A delivery robot's touchscreen sits in a plastic housing on a mast. The bezel is the front frame: it holds the glass and closes the housing. Datum: the middle of the front face, depths measured backward.

- Glass: 268 x 179 x 2 mm, corner radius 18 mm, to lie flush with the front. It is bonded with 0.5 mm foam tape.
- The display behind the glass is 229 x 149 mm and must pass through.
- Housing back: 277 x 188 mm outside, corner radius 22 mm, wall 2.5 mm. It begins 5 mm behind the front.
- Six M3 screws come from behind at (±122, ±70) and (±45, 80). The back's screw posts end at a depth of 17 mm.
- No fastener may show from the front.
- People lean on the screen and wipe it down. 300 a year.

Frame, glass recess, locating lip and screw bosses all point the same way, so one injection moulding in PC-ABS makes them together, in a two-part tool without slides. PC-ABS is tough enough for knocks.

The recess is 2.5 mm deep, the glass and its tape together, so the glass ends flush. It leaves 0.5 mm round the glass and a 4 mm rim outside it. A further 2.5 mm of plastic under the tape carries the glass, with a 231 x 151 mm window for the display.

Six 8 mm bosses run back to the housing's posts at 17 mm. They hold M3 inserts, 5 mm long, melted in, since the screen will be opened for repair and threads in plastic wear out. The glass covers their front.

A lip 1.4 mm thick and 2 mm deep fits inside the housing's wall with 0.3 mm of play and lines up the joint. The outer sides have 1.5 degrees of draft, and the front edge has a 2 mm radius.

The model, in build123d:

```python
"""Bezel."""

from build123d import *

HEAD_W = 277
HEAD_H = 188
HEAD_R = 22
HEAD_DRAFT = 1.5
BEZEL_T = 5
BEZEL_R = 2
GLASS_W, GLASS_H, GLASS_R, GLASS_T, GLASS_GAP = 268, 179, 18, 2, 0.5
WALL, ROOT_R, TAPE_T, LCD, LIP_T, LIP_H = 2.5, 0.6, 0.5, (229, 149, 5), 1.4, 2
HEAD_POSTS = [(x, y) for x in (-122, 122) for y in (-70, 70)] + [(-45, 80), (45, 80)]
POST_END = -17
BOSS_D = 8
BEZEL_INSERT = 5

lip = WALL + 0.3
with BuildPart() as bezel:
    with BuildSketch(Plane.XY.offset(-BEZEL_T)):
        RectangleRounded(HEAD_W, HEAD_H, HEAD_R)
    extrude(amount=BEZEL_T, taper=HEAD_DRAFT)
    fillet(bezel.edges().group_by(Axis.Z)[-1], BEZEL_R)
    with BuildSketch():
        RectangleRounded(GLASS_W + 2 * GLASS_GAP, GLASS_H + 2 * GLASS_GAP, GLASS_R + GLASS_GAP)
    extrude(amount=-GLASS_T - TAPE_T, taper=2, mode=Mode.SUBTRACT)
    fillet(bezel.edges(Select.LAST).group_by(Axis.Z)[0], ROOT_R)
    with BuildSketch(Plane.XY.offset(-BEZEL_T)):
        RectangleRounded(LCD[0] + 2, LCD[1] + 2, 2)
    extrude(amount=BEZEL_T, taper=2, mode=Mode.SUBTRACT)
    with BuildSketch(Plane.XY.offset(-BEZEL_T)):  # the lip locates it in the back
        RectangleRounded(HEAD_W - 2 * lip, HEAD_H - 2 * lip, HEAD_R - lip)
        offset(amount=-LIP_T, mode=Mode.SUBTRACT)
    extrude(amount=-LIP_H)
    fillet(bezel.faces().filter_by(Plane.XY).filter_by_position(Axis.Z, -BEZEL_T - 0.01, -BEZEL_T + 0.01).sort_by(SortBy.AREA)[-1].outer_wire().edges(), ROOT_R)
    with BuildSketch(Plane.XY.offset(POST_END)):
        with Locations(*HEAD_POSTS):
            Circle(BOSS_D / 2)
    extrude(amount=-BEZEL_T - POST_END, taper=-1)
    fillet([e for e in bezel.edges().filter_by_position(Axis.Z, -BEZEL_T - 0.01, -BEZEL_T + 0.01) if e.is_closed], 0.2 * BEZEL_T)
    with Locations(*[(*spot, POST_END) for spot in HEAD_POSTS]):
        Hole(4 / 2, BEZEL_INSERT)
    with BuildSketch(Plane.XY.offset(POST_END + BEZEL_INSERT)):
        with Locations(*HEAD_POSTS):
            Circle(4 / 2)
    extrude(amount=-BEZEL_T - POST_END - BEZEL_INSERT, taper=1, mode=Mode.SUBTRACT)

result = bezel.part
```
